In a robot vacuum the brush deck swings on two 5 mm journals, each lying in an upright slot that is open at the top. Something has to keep the journal from lifting out, yet let it turn. Beside each slot stands a boss, 6.4 mm across at the top, with a 2.3 mm pilot hole. Measured from the boss's axis, the top of the slotted block reaches from 5.6 to 9 mm, and it is level with the boss's. The journal's top lies 0.1 mm lower. The deck's own arm begins at 9.5 mm and swings past, higher than the block. If the robot rides up on its brush, each journal pushes up with about 6 N. The deck must come out for repair. 100,000 a year, two in each robot.

Since boss and block are level, a flat plate over both is enough. It stays clear of the journal by the 0.1 mm that is already there. One 2.9 mm thread-forming screw through a 3.2 mm hole holds it, and it comes off again for repair.

The plate reaches 9 mm from the screw, which covers the slot from end to end and stays 0.5 mm clear of the swinging arm. It is 8 mm wide and 2.4 mm thick. The journal pushes up 7.3 mm from the screw, so the section through the hole sees 6 x 7.3 = 44 N mm. With a section modulus of 4.6 mm³ that is about 10 MPa, which ABS carries easily. It is injection moulded with rounded corners, and both sides of the deck use the same part, turned round.

The part in CadQuery (millimetres):

```python
"""Deck clamp."""

import cadquery as cq

SHELL = 2.4
CLEAR = 3.2


def make_deck_clamp():
    return (
        cq.Workplane("XY")
        .center(0, -2.5)
        .rect(8, 13)
        .extrude(SHELL)
        .edges("|Z")
        .fillet(2)
        .cut(cq.Workplane("XY").circle(CLEAR / 2).extrude(SHELL))
    )


result = make_deck_clamp()
```
